We need a piece that joins a landing leg to its skid on an unmanned helicopter; 20 a year.

The datum is the skid's axis, at the middle of the joint. The skid is a straight round tube, 18 across. It has M4 threaded inserts in its top, 68 ahead and 68 behind, whose heads are 6.9 across and stand 0.5 proud. The leg comes down upright, centred over the tube. It is a plate 5 thick and 78 wide, cut off square 13 above the axis. It has two M5 clearance holes, 26 ahead and 26 behind, at 30 above the axis.

A hard landing presses with 370 N. The ground's push can act up to 114 behind the joint, which adds 42 N m fore and aft. Expect mud, wet grass and stones. The skid must come off with hand tools.

Two loads have to pass: 370 N straight down, and 42 N m that tries to rock the leg along the skid. A shoulder 13 above the axis takes the plate's cut end, so the push goes through contact and not through the screws.

For the moment, the base is 156 long and uses the full spacing of the inserts: 42,000 / 136 = 310 N at each M4 screw. At the leg, the two M5 screws see 42,000 / 52 = 810 N each.

A groove of 18.1 seats the tube and leaves almost 4 mm of metal over it. Recesses of 7.5 take the insert heads, and the screws clamp the base down on these, with the groove close round the tube. One lug, 6 thick and as wide as the leg, stands on one side of the plate only, so the leg can be lifted off sideways.

It is milled from 6061, which is strong enough here and resists weather well. Groove, holes and lug are all open to a cutter.

The model, in FreeCAD:

```python
"""Saddle."""

import FreeCAD as App
import Part
from FreeCAD import Vector

SIDES = (-1, 1)
UP = Vector(0, 0, 1)
AFT = Vector(1, 0, 0)
CLEAR = {2.5: 2.9, 3: 3.4, 4: 4.5, 5: 5.5, 6: 6.6, 8: 9}


def block(x0, x1, y0, y1, z0, z1, radius):
    """A box between its faces, with its upright edges rounded."""
    box = Part.makeBox(x1 - x0, y1 - y0, z1 - z0, Vector(x0, y0, z0))
    return box.makeFillet(radius, [e for e in box.Edges if e.BoundBox.ZLength > 1])


SKID_D = 18
FOOT_Z = 22
FOOT_BOLTS = 26
FOOT_BOLT_Z = 39
SADDLE_L, SADDLE_SCREWS, SADDLE_LUG = 156, 68, (78, 6, 48)
RIVET_NUT = (6, 6.9, 0.5, 10, 4.5)  # M4 with a reduced head: hole, head, its height, length under it, thread
LEG_T = 5
SADDLE_LOW, SADDLE_TOP = 6.5, FOOT_Z - SKID_D / 2  # above the skid's axis


def make_saddle():
    length, thick, top = SADDLE_LUG
    saddle = block(-SADDLE_L / 2, SADDLE_L / 2, -LEG_T / 2 - thick, LEG_T / 2 + thick, SADDLE_LOW, SADDLE_TOP, 5)
    lug = block(-length / 2, length / 2, -LEG_T / 2 - thick, -LEG_T / 2, SADDLE_TOP, top - SKID_D / 2, 2)
    saddle = saddle.fuse(lug).removeSplitter()

    cuts = [Part.makeCylinder((SKID_D + 0.1) / 2, 2 * SADDLE_L, Vector(-SADDLE_L, 0, 0), AFT)]
    for k in SIDES:
        screw = Vector(k * SADDLE_SCREWS, 0, 0)
        cuts.append(Part.makeCylinder(CLEAR[4] / 2, SADDLE_TOP, screw, UP))
        cuts.append(Part.makeCylinder((RIVET_NUT[1] + 0.6) / 2, SKID_D / 2 + RIVET_NUT[2], screw, UP))
        bolt = Vector(k * FOOT_BOLTS, -LEG_T / 2 - thick, FOOT_BOLT_Z - SKID_D / 2)
        cuts.append(Part.makeCylinder(CLEAR[5] / 2, thick, bolt, Vector(0, 1, 0)))
    for c in cuts:
        saddle = saddle.cut(c)
    return saddle.removeSplitter()


result = make_saddle()
Part.show(result)
```
